Toy air cylinders and their tank have hard conical nipples, moulded in polycarbonate or ABS. From 0.7 to 6 mm above its base, each tapers from 3.1 to 2.6 mm; a wider foot lies below that, and the airway is 0.7 mm. A fitting is wanted that a child pushes on by hand and pulls off again, and that leads a soft hose of 3.2 x 2 mm away at a right angle. It must be free to point in any direction, and hold 4 bar without a separate seal. 180,000 a year.

At 4 bar the air lifts the fitting with only about 2 N, so a taper that grips by friction is enough. The socket has the nipple's own cone, 0.05 mm tighter a side, and is drawn seated 1.7 mm above the base, clear of the foot. To go that far takes some 90 N: about 9.5 MPa on 38 mm2 of cone, times 0.25 for friction and slope. A child's 30 N leaves it about 0.7 mm higher, where it still takes nearly 20 N to pull off. A small error in size only makes it seat a little higher or lower.

Seated as drawn, the socket stretches most at the nipple's tip, by 0.1 / 2.5 = 4%. HDPE takes that again and again and seals by its softness, without straining the hard nipple much. Being round, it can point anywhere.

The grip is 5.8 mm across and 6.3 mm high, with fine ribs, 24 to the full turn, for small fingers. Above it a 3 mm neck turns through a short bend to a barbed spigot, 2.4 mm with a 2.7 mm barb, which the hose stretches over. The airway narrows to 0.8 mm in this arm. The mould parts in the elbow's plane, with one slide for the socket and one for the airway. Ribs all the way round would catch in it: on both flanks of the grip, the valley on the parting plane and the one to either side of it would be undercut, by up to 0.16 mm. These six valleys are filled level with their crests, which leaves 18 for the fingers.

The model, in build123d:

```python
"""Elbow. Its ribbed socket goes over a nipple from z = 0; the hose leaves along x."""

import functools
import math
from build123d import *

NIPPLE_ROOT = 3.1
NIPPLE_TIP = 2.6
NIPPLE_LONG = 6
NIPPLE_FOOT = 0.7
STAND_OFF = 1.7
SOCKET_DEEP = 5.6
ELBOW_FIT = 0.05
ELBOW_D, ELBOW_GRIP, ELBOW_HIGH, ELBOW_NECK, ELBOW_ARM, ELBOW_RIBS = 5.8, 6.3, 10.3, 3, 5.2, 24
HOSE_ON = 3.5
HOSE_SPIGOT = 2.4
HOSE_BARB = 2.7
ELBOW_WAY = 0.8
LOW = (Align.CENTER, Align.CENTER, Align.MIN)
X, Y, Z = Vector(1, 0, 0), Vector(0, 1, 0), Vector(0, 0, 1)


def sin(degrees):
    return math.sin(math.radians(degrees))


def cos(degrees):
    return math.cos(math.radians(degrees))


def facing(at, z, y=Y):
    """A place at a point, with its z and y along the given ways."""
    return Plane(at, x_dir=y.cross(z), z_dir=z).location


def outline(*corners):
    """A closed figure through its corners, whichever way round they are given."""
    turn = sum(a[0] * b[1] - b[0] * a[1] for a, b in zip(corners, corners[1:] + corners[:1]))
    with BuildSketch() as figure:
        Polygon(*(corners if turn > 0 else corners[::-1]), align=None)
    return figure.sketch


def turned(*corners):
    """The solid of a profile (radius, height) about z."""
    with BuildPart() as solid:
        with BuildSketch(Plane.XZ):
            add(outline(*corners))
        revolve(axis=Axis.Z)
    return solid.part


def star(outer, root, count, tip=0.0):
    """A toothed outline; tip is the share of the pitch that each crest takes."""
    steps = [(0, root), (0.5 - tip / 2, outer), (0.5 + tip / 2, outer)] if tip else [(0, root), (0.5, outer)]
    return outline(*((d / 2 * cos(360 * (k + f) / count), d / 2 * sin(360 * (k + f) / count)) for k in range(count) for f, d in steps))


def socket(grip):
    """The room of the cone that seats on a nipple, from its mouth on z = 0, that tight a side. A size 0.1 off only seats it 1 mm sooner or later."""
    mouth, floor = (NIPPLE_ROOT / 2 - grip - (NIPPLE_ROOT - NIPPLE_TIP) / 2 * (z - NIPPLE_FOOT) / (NIPPLE_LONG - NIPPLE_FOOT)
                    for z in (STAND_OFF, STAND_OFF + SOCKET_DEEP))
    return turned((0, 0), (mouth, 0), (floor, SOCKET_DEEP), (0, SOCKET_DEEP))


@functools.cache
def hose_spigot():
    """A barbed spigot on z = 0, without its airway."""
    r = HOSE_SPIGOT / 2
    return turned((0, 0), (r, 0), (r, HOSE_ON - 1.2), (HOSE_BARB / 2, HOSE_ON - 1.2), (r, HOSE_ON), (0, HOSE_ON))


r, tip = ELBOW_NECK / 2, ELBOW_ARM + HOSE_ON
with BuildPart() as elbow:
    with BuildSketch():
        add(star(ELBOW_D, ELBOW_D - 0.36, ELBOW_RIBS))
        crests = [180 * k / ELBOW_RIBS for k in (-3, -1, 1, 3)]  # between these, on both flanks, valleys would catch in the mould: filled
        add(outline(*((s * ELBOW_D / 2 * cos(a), s * ELBOW_D / 2 * sin(a)) for s in (-1, 1) for a in crests)))
    extrude(amount=ELBOW_GRIP)
    add(turned((0, ELBOW_GRIP), (ELBOW_D / 2 - 0.25, ELBOW_GRIP), (r, ELBOW_GRIP + 1.5), (r, ELBOW_HIGH - 1.6), (0, ELBOW_HIGH - 1.6)))
    with BuildLine():
        ThreePointArc((0, 0, ELBOW_HIGH - 1.6), (1.6 - 1.6 * cos(45), 0, ELBOW_HIGH - 1.6 + 1.6 * sin(45)), (1.6, 0, ELBOW_HIGH))
    with BuildSketch(Plane.XY.offset(ELBOW_HIGH - 1.6)):
        Circle(r)
    sweep()
    with Locations(facing(ELBOW_HIGH * Z, X)):
        add(turned((0, 1.6), (r, 1.6), (r, ELBOW_ARM), (0, ELBOW_ARM)))
        with Locations((0, 0, ELBOW_ARM)):
            add(hose_spigot())
        Cylinder(ELBOW_WAY / 2, tip, align=LOW, mode=Mode.SUBTRACT)
    add(socket(ELBOW_FIT), mode=Mode.SUBTRACT)
    add(turned((0, 0), (0.6, 0), (0.6, ELBOW_HIGH - 0.2), (0, ELBOW_HIGH + 0.3)), mode=Mode.SUBTRACT)

result = elbow.part
```
